An ironing board stands on four cut steel tubes, and each end needs a foot that protects the floor and doesn't slide. The tube is 19.05 mm outside with a 0.8 mm wall, powder coated. It meets the floor at a slant, between about 35 and 49 degrees depending on the height set, so the foot bears on its edge and not on its end face. Each one carries up to 80 N and gets dragged when the board is opened. The leg's length allows 5 mm between the tube's end and the tip of the foot. It has to stay on for the life of the board, without tools to fit it. That makes 800,000 a year.

Because the tube stands at a slant, its sharp end tries to cut through the foot at the corner. I mould a TPE cup and stand the tube on a ledge 5 mm thick and 1.5 mm wide. Inside the ledge the floor thins to 2.5 mm, as nothing presses there and a thick middle would sink and slow the moulding.

The outer corner has a 4 mm radius, so the foot rolls over a rounded edge as the height changes. The rounding costs cover: at the slant, only about 2.5 to 3 mm of TPE lies between the tube's edge and the floor, not the ledge's 5 mm, so the tube's end must be deburred before it is coated. The cup is 26 mm long and 22.5 mm across, with a wall of 1.7 to 1.9 mm.

For hold, the bore is 18.6 mm, tight on the tube, with two rings 0.25 mm proud near the mouth. The mouth is flared to start it, and the outside has 0.6 degrees of draft.

CAD program (FreeCAD, mm):

```python
"""Foot cap."""

from math import radians, tan
import FreeCAD as App
import Part
from FreeCAD import Vector

cap_d, cap_l, cap_r = 22.5, 26, 4
cap_floor, cap_bore, cap_ledge = 5, 18.6, 1.5  # tight on the tube, whose edge stands on a thick ledge
ring_h, ring_r, rings_at = 0.25, 0.8, (5, 11)  # gripping rings: how far they stand proud, their section's radius, and their distances from the mouth
draft = 0.6
d = cap_d
length = cap_l
bore = cap_bore
floor = cap_floor
r = cap_r
ledge = cap_ledge

part = Part.makeCone(d / 2 - length * tan(radians(draft)), d / 2, length)
part = part.makeFillet(r, [e for e in part.Edges if e.CenterOfMass.z < 0.001])

middle = Part.makeCone(bore / 2 - 2 * ledge, bore / 2 - ledge, floor / 2, Vector(0, 0, floor / 2))
tube = Part.makeCylinder(bore / 2, length - 1 - floor, Vector(0, 0, floor))
mouth = Part.makeCone(bore / 2, bore / 2 + 0.5, 1, Vector(0, 0, length - 1))
part = part.cut([middle, tube, mouth])

rings = [
    Part.makeTorus(bore / 2 + ring_r - ring_h, ring_r, Vector(0, 0, length - z))
    for z in rings_at
]

result = part.fuse(rings).removeSplitter()
Part.show(result)
```
